Water tanks in a cleaning robot stand on shelves beside a steel bulkhead. Small clamps keep them down when the robot jolts over thresholds or travels in a van. The datum is the bulkhead's face at the level of the tank's top.

What the clamp must do:
- Reach the flat of the tank's top, which starts about 16 mm from the bulkhead, beyond a rounded edge.
- Use two M4 tapped holes in the bulkhead, 24 mm apart and 18 mm up.
- Take up 2 mm of variation in tank height, up or down.
- Hold 150 N upward.
- Stay below the lid's ribs, 31 mm up.
- Resist water and detergent without marking the plastic tank.
- Come off with a hand tool for tank service.

Quantity: 1,600 a year.

An angle with one bend does this. Stainless 304 needs no coating that could chip when the clamp is taken off, and tumbling takes the cut edges off before they touch the tank.

The foot reaches 45 mm from the bulkhead. About 29 mm of it lies on the flat of the tank, past the rounded edge. Its two free corners are rounded by 5 mm.

Moulded tanks vary in height, so the upright has two vertical slots, 4.5 mm wide with 4 mm between end centres. The clamp is set down on the tank and then tightened. The slots mean that friction carries the load: two M4 screws at 2 kN each hold about 600 N, against 150.

The sheet is 3 mm thick and 44 mm wide. With the load at the toe, the weakest section, across the slots, sees 150 × 45 = 6,750 N mm. That is about 130 MPa, below the steel's yield.

CAD program (build123d, mm):

```python
"""Tank clamp. Its foot lies on the tank at z = 0, its back on the bulkhead at y = 0."""

import math
from build123d import *

def outline(corners, plane=Plane.XY):
    """A face from corners (u, v) or (u, v, radius), on a plane."""
    face = Face(Wire.make_polygon([c[:2] for c in corners]))
    for u, v, *radius in corners:
        if radius and radius[0]:
            face = face.fillet_2d(radius[0], [min(face.vertices(), key=lambda p: math.hypot(p.X - u, p.Y - v))])
    return face.transform_shape(plane.reverse_transform)


UP = Vector(0, 0, 1)
CLEAR = {3: 3.4, 4: 4.5, 5: 5.5, 6: 6.6, 8: 9, 10: 11}
BACK = Vector(0, 1, 0)


def plate(corners, plane, thickness):
    return Solid.extrude(outline(corners, plane), plane.z_dir * thickness)


def strip(start, heading, steps, thickness, aside=0):
    """The section of a bent strip. Steps are straight lengths and (radius, degrees to the left) of a line that leaves start
    at heading; the strip lies from aside to aside + thickness on its left."""
    flanks = []
    for offset_ in (aside, aside + thickness):
        way = Vector(1, 0).rotate(Axis.Z, heading)
        at, edges = Vector(start) + UP.cross(way) * offset_, []
        for step in steps:
            if isinstance(step, tuple):
                arm = UP.cross(way) * (offset_ - math.copysign(step[0], step[1]))
                edges.append(Edge.make_three_point_arc(at, *(at - arm + arm.rotate(Axis.Z, step[1] * k) for k in (0.5, 1))))
                way = way.rotate(Axis.Z, step[1])
            else:
                edges.append(Edge.make_line(at, at + way * step))
            at = edges[-1] @ 1
        flanks.append(edges)
    a, b = flanks
    return Face(Wire([*a, Edge.make_line(a[-1] @ 1, b[-1] @ 1), *b[::-1], Edge.make_line(b[0] @ 0, a[0] @ 0)]))


def flange(a, b, out, up, thickness, *legs):
    """A flange on the edge a to b of a sheet's outer face: it leaves along out and folds toward up, with an inner radius
    of one thickness. legs: the straight lengths; a negative one folds back, away from the sheet."""
    steps = [step for leg in legs for step in (((2 * thickness, 90) if leg > 0 else (thickness, -90)), abs(leg))]
    plane = Plane(a, x_dir=out, z_dir=Vector(out).cross(Vector(up)))
    return Solid.extrude(strip((0, 0), 0, steps, thickness).transform_shape(plane.reverse_transform), Vector(b) - Vector(a))


CLAMP_T = 3

with BuildPart() as clamp:
    add(plate([(-22, -6), (22, -6), (22, -45, 5), (-22, -45, 5)], Plane.XY, CLAMP_T))
    add(flange((-22, -6, 0), (22, -6, 0), BACK, UP, CLAMP_T, 22))
    with BuildSketch(Plane.XZ):  # slots: the clamp is set down on the tank
        with Locations((-12, 18), (12, 18)):
            SlotCenterToCenter(4, CLEAR[4], rotation=90)
    extrude(amount=CLAMP_T, mode=Mode.SUBTRACT)

result = clamp.part
```
